- Seals the hand-opened hatch of a robot's dust bin, and must also hold the hatch in by friction.
- Opening in the bin's cover: 66 x 82 mm, corners of radius 5.
- The hatch's plate, 69.6 x 85.6 mm and 1.8 mm thick, lies in a rebate of the cover, 70 x 86 mm, flush with the cover's top. Its only grip is a notch in the top of one edge, 20 mm long, 1.4 mm wide and 0.8 mm deep. Under the plate a rim of 63.2 x 79.2 mm, corners of radius 3.6, hangs 1.6 mm into the opening, all round the same centre.
- The seal stays on the hatch when it is lifted out.
- Suction inside the bin: 6 kPa in use, up to 18 kPa while it is emptied.
- Fine dust, occasional rinsing; 100,000 a year.

Rim and opening leave a gap of (66 - 63.2) / 2 = 1.4 mm. A foam band 2.0 mm wide is squeezed there by 0.6 mm, or 30%. That closes the small errors of two mouldings and gives the friction that holds the hatch.

A finger cannot lift the hatch by its edge against that friction: the gap round its flush plate is only 0.2 mm, and the notch is open upward, so a nail finds nothing to pull under. The hatch's designer is therefore asked for two finger wells in the middle of the plate, each 26 x 18 mm and 12 mm deep, side by side across its shorter way, with a 3 mm web between their long sides to pinch. At 26 mm they take a broad thumb. With walls of 1.8 mm the pair measures 2 x 18 + 3 + 2 x 1.8 = 42.6 mm by 26 + 2 x 1.8 = 29.6 mm, so it fits inside the rim and clears the filter under one end of the hatch; the seal stays as it is. A pinch of 30 N, with friction of 0.3 on each side of the web, pulls with 2 x 0.3 x 30 = 18 N: the seal must hold with less than that.

Foam suits this better than solid rubber, which would need far more force for the same squeeze. The ring is flat, so it is cut from 1.6 mm sheet on a steel-rule die, as thick as the rim is deep. Its outside is 67.2 x 83.2 mm with 5.6 mm corners. Its inside matches the rim, to which it is glued.

Suction draws the hatch inward onto the cover, so the seal need not resist that load. Holding force and wear after many openings are to be tested.

CAD program (build123d, mm):

```python
"""Hatch seal. Squeezed by 30% in the cover's opening, it also holds the hatch.

x and y are measured from the robot's middle: the ring's centre is at (107, -21). Its lower face is z = 0.
"""

from build123d import *

WALL = 2.0
THIN = 1.8
BIN_TOP = 66.5
HATCH = (72, 142, -64, 22)
HATCH_R, HATCH_Z, COLLAR_Z, HATCH_SEAL = 7, BIN_TOP + WALL - THIN, BIN_TOP - 1.4, (1.4, 3.4)


def rect(x0, x1, y0, y1, r=0):
    with BuildSketch(mode=Mode.PRIVATE) as sketch:
        with Locations(((x0 + x1) / 2, (y0 + y1) / 2)):
            RectangleRounded(abs(x1 - x0), abs(y1 - y0), r) if r else Rectangle(abs(x1 - x0), abs(y1 - y0))
    return sketch.face()


def less(face, *holes):
    return face.cut(*holes).face()


def hatch_plan(inward):
    x0, x1, y0, y1 = HATCH
    return rect(x0 + inward, x1 - inward, y0 + inward, y1 - inward, HATCH_R - inward)


face = less(*map(hatch_plan, HATCH_SEAL))
thickness = HATCH_Z - COLLAR_Z

with BuildPart() as part:
    extrude(face, amount=thickness, dir=(0, 0, 1))

result = part.part
```
